We need 400 a year of a half-shell that covers the upper arm of a service robot. One piece must serve as front and rear half on both arms. Sizes run down the arm from the lift axis and out from its middle plane. The metal inside has two M3 threads 50 mm down, 13 mm either side of the centreline. A 2 mm ear of a neighbouring shutter lies on it, so the seat for this cover is 29.15 mm out. Under the cover, screw heads stand 30.8 mm out at 70 mm down, and 29.35 mm out at 194 mm down. More than 21 mm from the centreline, shutters fill the outline down to 62 mm, where it is 87.1 by 67.5 mm with 16 mm corners; between them the cover may rise to 43 mm. At the lower end it enters the elbow cover, a round drum whose opening starts 186 mm down at the middle plane and 197 mm down at the front and rear, and is 84.7 by 65.3 mm with 16 mm corners. The shoulder's covers hide the top screws. People will touch and wipe it.

One shape for four places means a trough that is symmetrical about the arm's centreline, with its seam on the middle plane. At 400 a year, with bosses on the inside, I mould it in ABS.

It runs from 43 to 202 mm, so 16 mm of it sits inside the elbow cover at the seam, and about 5 mm at the crest, where the drum curves away. That holds the lower end, and only the top needs screws. There a tab 41 mm wide rises between the shutters, with two bosses that reach down to the 29.15 mm seat. The screw heads lie sunk.

The outside is 87.5 mm wide and 34 mm deep where its full width starts, 62 mm down, and narrows by 0.7 degrees along its length. Both ends are open, so the mould's core runs out through them and must shut against the cavity on leaning faces. The inner sides therefore have 3 degrees of draft. The side walls are 2.5 mm at mid-height, from about 2.2 at the seam to 2.9 at the corner.

CAD program (CadQuery, mm):

```python
"""Upper arm cover."""

from math import radians, tan
import cadquery as cq

BOTH = (1, -1)
COVER, SPLIT = 2.5, 0.15  # wall; half the seam between two halves
DRAFT = 0.7
SHUT_OFF, RUN_OUT = 3, 10  # draft where the cavity shuts on the core; how far the core runs on out of an open end
FINGER_GAP = 25  # ISO 13854: what stays open between the hanging arm and the shoulder
SLEEVE_W, SLEEVE_R, SLEEVE_TOP, SLEEVE_END = 88, 16, 43, 202
SLEEVE_D = 68
ALU_T = 2
SERVO = (80, 50, 44)
BLOCK_H = 66
SLIP = 0.3
CHANNEL_IN = SERVO[1] + SLIP
CHANNEL_HALF = 21
CHANNEL_OUT = CHANNEL_IN / 2 + ALU_T
CLEARANCE = {2.5: 2.9, 3: 3.4, 4: 4.5, 5: 5.5, 6: 6.6, 8: 9}

SLEEVE_SCREW, SLEEVE_BOLT, SHUTTER_EAR = 50, 13, 2  # under the shoulder cover
GUARD_WALL = 2
ARMPIT = BLOCK_H / 2 + GUARD_WALL
SLEEVE_STEP, SLEEVE_TAB = ARMPIT + FINGER_GAP + GUARD_WALL, CHANNEL_HALF + 0.3  # the shutters end at this seam, on both sides of the cover's tab
SLEEVE_HOLES = [(SLEEVE_SCREW, s * SLEEVE_BOLT) for s in BOTH]
SCREW_SEAT = CHANNEL_OUT + SHUTTER_EAR + COVER


def narrower(down):
    return (down - SLEEVE_TOP) * tan(radians(DRAFT))


def pegs(d, length, z, draft=DRAFT):
    """Upright cones at the screws that start at diameter d and widen as they rise."""
    return (
        cq.Workplane("XY", origin=(0, 0, z))
        .pushPoints(SLEEVE_HOLES)
        .circle(d / 2)
        .extrude(length, taper=-draft)
    )


def gateway(x0, x1, high, r, draft=DRAFT):
    """The outline of a notch from the parting, with drafted sides and round shoulders."""
    splay = (high + 2) * tan(radians(draft))
    points = [(x0 - splay, -2), (x1 + splay, -2), (x1, high), (x0, high), (x0 - splay, -2)]
    return cq.Sketch().polygon(points).vertices(">Y").fillet(r).reset()


def sleeve_section(down, wall, draft=DRAFT):
    """Whatever their draft, the sides lie that far under the skin halfway up their flats."""
    half, high = SLEEVE_W / 2 - 0.4 - narrower(down) - wall, SLEEVE_D / 2 - narrower(down) - wall
    half -= (high + SLEEVE_R - wall) / 2 * (tan(radians(draft)) - tan(radians(DRAFT)))
    return gateway(-half, half, high, SLEEVE_R - wall, draft).moved(cq.Location((0, 0, down)))


def sleeve_skin():
    lean = tan(radians(DRAFT))
    # both ends lean back from the parting
    ends = (
        cq.Workplane("XZ")
        .polyline([
            (SLEEVE_TOP + SPLIT * lean, SPLIT),
            (SLEEVE_END - SPLIT * lean, SPLIT),
            (SLEEVE_END - SLEEVE_D * lean, SLEEVE_D),
            (SLEEVE_TOP + SLEEVE_D * lean, SLEEVE_D),
        ])
        .close()
        .extrude(SLEEVE_W, both=True)
    )
    steps = (
        cq.Sketch()
        .push([(SLEEVE_STEP + 0.2 - 30, s * (SLEEVE_TAB - 0.3 + 30)) for s in BOTH])
        .rect(60, 60)
        .reset()
        .vertices()
        .fillet(0.5)
        .reset()
    )
    return (
        cq.Workplane("YZ")
        .placeSketch(*[sleeve_section(down, 0) for down in (SLEEVE_TOP - 1, SLEEVE_END + 1)])
        .loft(ruled=True)
        .intersect(ends)
        .cut(cq.Workplane("XY", origin=(0, 0, -2)).placeSketch(steps).extrude(SLEEVE_D, taper=-DRAFT))
        .cut(pegs(6.3, 10, SCREW_SEAT))
    )


def sleeve_hollow():
    return (
        cq.Workplane("YZ")
        .placeSketch(*[
            sleeve_section(down, COVER, SHUT_OFF)
            for down in (SLEEVE_TOP - RUN_OUT - 1, SLEEVE_END + RUN_OUT + 1)
        ])
        .loft(ruled=True)
        .cut(pegs(9.6, 10, SCREW_SEAT - COVER))
    )


def make_upper_arm_cover():
    """The front or the rear half; x runs down the arm. It is screwed at the top, and the elbow cover holds its lower end."""
    screw_holes = (
        cq.Workplane("XY", origin=(0, 0, SCREW_SEAT + 1))
        .pushPoints(SLEEVE_HOLES)
        .circle(CLEARANCE[3] / 2)
        .extrude(-(COVER + 2))
    )
    return sleeve_skin().cut(sleeve_hollow()).cut(screw_holes)


result = make_upper_arm_cover()
```
